- Clamps the upper flange of a rubber bellows that seals a mower's height-adjustable cutter to the plastic chassis.
- Datum: the cutter's axis, and the chassis seat that faces the lawn.
- Flange: 106 mm outside and 2 mm thick, in a recess 106.8 mm across and 1.6 mm deep in the seat.
- The bellows is in place first; its folds are 93.4 mm across, and the ring has to pass over them.
- Chassis well round the seat: 125.2 mm across, with a 1 mm radius in the corner where its wall meets the seat.
- Six 3.5 mm screws on a 114 mm circle, 60° apart, driven from below.
- Load: the squeeze on the rubber; the bellows itself pulls with only a few newtons.
- Wet clippings and thrown grit all season, just above the blades.
- 20,000 a year.

The ring has to press a soft flange evenly and stay free of rust beside the blades, so I take stainless 304 sheet, 1.2 mm thick. A compound die pierces and blanks it in one stroke, which keeps the holes true to the edges, and tumbling takes off the burr.

- **Hole, 96 mm:** it passes the folds with 1.3 mm to spare on each side and still covers 5 mm of the flange's width.
- **Outside, 123 mm:** 1 mm clear of the well's wall and 0.1 mm clear of its corner radius, with 2.5 mm of metal outside each screw hole. Pushed aside by the 0.2 mm of play in its holes, the ring climbs the radius by less than 0.01 mm, so it still lies flat.
- **Screw holes, 3.9 mm:** they lie wholly outside the rubber, so no screw pierces the seal.

The ring lands on the hard seat round the recess. The squeeze is therefore 0.4 mm, whatever the torque on the screws. Between screws it spans 57 mm; whether 1.2 mm presses evenly there is to be checked on first parts.

The part in CadQuery (millimetres):

```python
"""Bellows ring. Its lower face is at z = 0, and the chassis seat at z = 1.2."""

import math
import cadquery as cq

CLEAR = {2.9: 3.3, 3.5: 3.9, 4.2: 4.6, 4.8: 5.3}
BELLOWS_RING = (123, 96, 1.2)
RING_PCD = 114


def polar(r, angle, at=(0, 0)):
    return (at[0] + r * math.cos(math.radians(angle)), at[1] + r * math.sin(math.radians(angle)))


RING_SCREWS = [polar(RING_PCD / 2, 30 + 60 * k) for k in range(6)]

outside, hole, thick = BELLOWS_RING
clamp = (
    cq.Workplane("XY")
    .circle(outside / 2)
    .circle(hole / 2)
    .pushPoints(RING_SCREWS)
    .circle(CLEAR[3.5] / 2)
    .extrude(thick)
)

result = clamp
```
